Needed: 1,600 a year of a small part that lets a screw clamp right through a hollow frame beam without crushing it.

- The beam is a 40 × 40 mm aluminium tube with 3 mm walls, welded into a frame that is not machined afterwards.
- An M8 screw passes down through it into a plate under the beam. The plate's threads are exact; the beam's holes may be up to 1 mm out of place.
- The hole in the beam's upper wall is 16.5 mm, in line with a 10 mm hole in the lower wall.
- A washer of 16 mm outside diameter lies under the screw's head.
- The screw is tightened to 10 kN. A wheel that hits a kerb while the base drives sideways pulls on it with up to 3.7 kN.
- The part must stay in the beam when the screw is out.

The clamping force has to go from the washer to the beam's lower wall and leave the upper wall alone. So this is a plain tube that drops through the upper hole and stands on the inside of the lower wall.

From there to the beam's top is 37 mm. A length of 39 mm leaves it 2 mm proud, so the washer never touches the beam, and there is an edge for a weld that keeps it in place. 6061-T6 welds to the aluminium beam.

The outside is 16 mm, to match the washer and pass the 16.5 mm hole. The 10 mm bore gives the M8 screw 1 mm of float all round, which takes up the frame's error. That holds only if the bore is in line with the lower hole: loose in the 16.5 mm hole, the tube could stand 0.25 mm off centre and leave 0.75 mm. So a close-fitting pin through the bore and the lower hole lines them up while the tube is welded.

The section is π/4 × (16² − 10²) = 122 mm², so 10 kN makes 82 MPa. Sawing tube to length is the whole job; nothing else needs a machine.

CAD program (CadQuery, mm):

```python
"""Beam sleeve. Keeps the M8 screw from crushing the beam, and leaves it 1 mm of float."""

import cadquery as cq

BEAM_SLEEVE = (10, 16, 39)

result = (
    cq.Workplane("XY")
    .circle(BEAM_SLEEVE[1] / 2)
    .circle(BEAM_SLEEVE[0] / 2)
    .extrude(BEAM_SLEEVE[2])
)
```
